This shaft turns the disc of a pneumatic rotary table. Heights are from the table's underside.

- Two racks, module 1, 20 degrees, mesh on opposite sides, centred 18 mm up and about 12 mm wide at their tooth tips. They must be identical pieces. 190 degrees of turn should take about 30 mm of rack.
- Each rack pushes with 173 N, at worst 242 N. The output torque reaches 3.8 N m.
- Foot bearing: 12 mm bore, from 3.5 to 8.5 mm. It steadies only; another bearing fixes the height.
- The gear chamber is 21.5 mm across, from 9 to 30.5 mm, and wider above.
- A hub with a 15 mm bore sits from 31 to 42.9 mm and carries the upper bearing. It must not slip.
- The disc, screwed to the hub, centres on the shaft's upper end: its bore there is 15.06 mm, from 43 to 46.3 mm.
- Coolant from the disc's recess drains down through the centre; allow at least 8 mm.
- 200 a year, over a million swings each.

Thirty millimetres of rack for 190 degrees means a pitch radius of 9 mm, so 18 teeth at module 1. That is just enough to avoid undercut without profile shift, and being even it lets both racks be the same piece. The tips reach 20 mm across and clear the chamber.

I turn it from 16MnCr5, hob it, case-harden it and grind the seats. At 242 N on 12 mm of width the teeth bend at about 65 MPa, so wear decides the steel. The shaft on both sides of the teeth is thinner than their root circle, and the hob runs out freely.

The upper seat is 15.03 mm, a press fit, with a 3 mm key as a safeguard: 3.8 N m puts about 60 MPa on its side. The same diameter runs on to 46 mm, where the disc slips over it with 0.03 mm of play. The lower journal is 11.99 mm and slides in its bearing, with its shoulder 0.3 mm clear, so it cannot fix the height. The 9 mm drain leaves 1.5 mm of wall in that journal.

CAD program (FreeCAD, mm):

```python
"""Pinion."""

import math
import FreeCAD as App
import Part
from FreeCAD import Vector

UP = Vector(0, 0, 1)
RIGHT = Vector(1, 0, 0)
BREAK, LEAD = 0.3, 0.5  # broken edges; lead-in of bores and shaft ends


def polar(radius, angle, z=0):
    return Vector(radius * math.cos(math.radians(angle)), radius * math.sin(math.radians(angle)), z)


def both(size):
    return -size, size


SMALL_BEARING = (12, 21, 5)
SMALL_BEARING_Z = 3.5
MODULE, TEETH, PRESSURE_ANGLE, BACKLASH = 1, 18, 20, 0.06
PITCH_R = MODULE * TEETH / 2
THROUGH_BORE, TEETH_Z, HUB_Z, PINION_TOP, PINION_SEAT = 9, 9.5, 31, 46, 15
PINION_JOURNAL, PINION_END = SMALL_BEARING[0] - 0.01, PINION_SEAT + 0.03  # the journal, g6, slides in the small bearing
PINION_SHOULDER_Z = SMALL_BEARING_Z + SMALL_BEARING[2] + 0.3  # clear of the small bearing: the large one alone locates the pinion
PINION_OUTSIDE = [(PINION_JOURNAL, SMALL_BEARING_Z, BREAK), (PINION_JOURNAL, PINION_SHOULDER_Z), (14, PINION_SHOULDER_Z), (14, TEETH_Z), (2 * (PITCH_R + MODULE), TEETH_Z, LEAD),
                  (2 * (PITCH_R + MODULE), HUB_Z, BREAK), (PINION_END, HUB_Z), (PINION_END, PINION_TOP, LEAD)]
PINION_INSIDE = [(THROUGH_BORE, SMALL_BEARING_Z), (THROUGH_BORE, PINION_TOP)]
KEY_W, KEY_L, KEY_Z, KEY_FLOOR = 3, 10, 37.5, PINION_SEAT / 2 - 1.8  # DIN 6885 A


def chamfered(corners, inside=False):
    """The points, in the YZ plane, of a turned outline given as (diameter, z[, chamfer]) from its low end to its high end."""
    points = [Vector(0, c[0] / 2, c[1]) for c in corners]
    face = Vector(0, 1 if inside else -1, 0)
    near = [points[0] + face, *points, points[-1] + face]
    out = []
    for before, here, after, corner in zip(near, near[1:], near[2:], corners):
        out += [here + (other - here).normalize() * corner[2] for other in (before, after)] if len(corner) > 2 else [here]
    return out


def turned(outside, inside):
    """A solid turned about z; its seam, at +y, falls in a tooth gap."""
    points = chamfered(outside) + chamfered(inside, True)[::-1]
    section = Part.Face(Part.makePolygon(points + points[:1]))
    return section.revolve(Vector(0, 0, 0), UP, 360)


def tooth_gap():
    """One gap of the involute pinion, about +x."""
    base, root, tip = PITCH_R * math.cos(math.radians(PRESSURE_ANGLE)), PITCH_R - 1.25 * MODULE, PITCH_R + 1.3 * MODULE

    def involute(r):
        angle = math.acos(min(base / r, 1))
        return math.tan(angle) - angle

    def flank(r, side):
        return polar(r, side * math.degrees((math.pi * MODULE / 2 + BACKLASH) / (2 * PITCH_R) + involute(r) - involute(PITCH_R)), TEETH_Z)

    radii = [base + (tip - base) * (k / 5) ** 1.5 for k in range(6)]
    flanks = []
    for side in both(1):
        curve = Part.BSplineCurve()
        curve.interpolate([flank(r, side) for r in radii])
        flanks.append(curve.toShape())
    bottom = Part.makePolygon([flank(base, -1), flank(root, -1), flank(root, 1), flank(base, 1)])
    top = Part.makeLine(flank(tip, -1), flank(tip, 1))
    return Part.Face(Part.Wire([flanks[0], top, flanks[1], *bottom.Edges[::-1]]))


def key_slot():
    """The keyway's outline on its floor, long along z."""
    r, s = KEY_W / 2, (KEY_L - KEY_W) / 2

    def at(y, z):
        return Vector(KEY_FLOOR, y, KEY_Z + z)

    return Part.Face(Part.Wire([
        Part.makeLine(at(r, -s), at(r, s)),
        Part.Arc(at(r, s), at(0, s + r), at(-r, s)).toShape(),
        Part.makeLine(at(-r, s), at(-r, -s)),
        Part.Arc(at(-r, -s), at(0, -s - r), at(r, -s)).toShape(),
    ]))


gap = tooth_gap().extrude(UP * (HUB_Z - TEETH_Z))
gaps = [gap.rotated(Vector(0, 0, 0), UP, (k + 0.5) * 360 / TEETH) for k in range(TEETH)]
pinion = turned(PINION_OUTSIDE, PINION_INSIDE)
pinion = pinion.cut(gaps)
pinion = pinion.cut(key_slot().extrude(RIGHT * KEY_W))

result = pinion
Part.show(result)
```
